A swinging keeper holds thirteen frames in a carrier; two per carrier, 1,200 a year. Datum: its upright pivot axis, and the underside of the nose it turns on.

The nose is 166 mm tall. From above, a 7 mm bore goes down to a floor at height 152. From below, a 3.2 mm bore goes up 17 mm, its mouth countersunk at 90 degrees to 8 mm. A sprung collar with a 3.02 mm hole is crimped on just above the nose, up to height 168.5, and lifts the keeper with 3.4 N. Two radial grooves under the nose, 3.2 mm wide and 3.5 mm deep, lock it stowed or shut; pressing it 5 mm must free it, and no further travel is wanted. Stowed, it lies in an upright groove 40 to 47 mm behind the axis. To leave room for bends, the radial grooves are 6 mm deep out to 4.6 mm from the axis, and again where the stowed one meets the upright groove. Shut, the frames' edges are 44.9 mm from the axis and push with 44 N, spread over the middle 130 mm of the height. Wet clean-room use.

The bores, grooves and collar all suit a 3 mm wire, so the keeper is a single C of stainless 304, bent in one plane with four equal bends. Apart from the collar's crimp, no joint can work loose.

The arms are 42.5 mm long. Over the wire that's 44 mm, which clears the seated frames by 0.9 mm and still drops into the stowing groove.

The arms are 171 mm apart. At rest the lower one sits against its groove's floor and the upper bend starts right above the collar. The upper end is 16 mm long and stops 5 mm above the bore's floor, so the wire itself limits the press to 5 mm. That puts the lower arm 1.5 mm clear of the nose, with its bend free to turn in the countersink. The lower end, 13.5 mm, stays in its bore throughout.

With pinned ends, 44 N over the middle 130 mm gives 44 × (171 / 4 − 130 / 8) / 2.65 = 440 MPa. Soft 304 would bend, so the wire is half hard, with a yield of 760 MPa. Its centreline bend radius is 4.5 mm, 1.5 times the wire.

CAD program (CadQuery, mm):

```python
"""Gate. Origin: on the pivot axis, level with the upper arm. The wire is spread by hand to enter its bores."""

import cadquery as cq

NOSE_STEP = 8
WIRE = 3
GATE_ARM = 42.5
GATE_R, GATE_TOP = 4.5, 181
LOCK_DEPTH = 3.5
GATE_PUSH = 5
GATE_BOTTOM = NOSE_STEP + LOCK_DEPTH - WIRE / 2
LOWER_STUB = 13.5
SPRING_Z = 160
UPPER_STUB = GATE_TOP - GATE_PUSH - SPRING_Z

low = GATE_BOTTOM - GATE_TOP
path = (
    cq.Workplane("YZ")
    .moveTo(0, -UPPER_STUB)
    .lineTo(0, -GATE_R)
    .tangentArcPoint((GATE_R, GATE_R))
    .lineTo(GATE_ARM - GATE_R, 0)
    .tangentArcPoint((GATE_R, -GATE_R))
    .lineTo(GATE_ARM, low + GATE_R)
    .tangentArcPoint((-GATE_R, -GATE_R))
    .lineTo(GATE_R, low)
    .tangentArcPoint((-GATE_R, GATE_R))
    .lineTo(0, low + LOWER_STUB)
    .wire()
)
gate = cq.Workplane("XY", origin=(0, 0, -UPPER_STUB)).circle(WIRE / 2).sweep(path)

result = gate
```
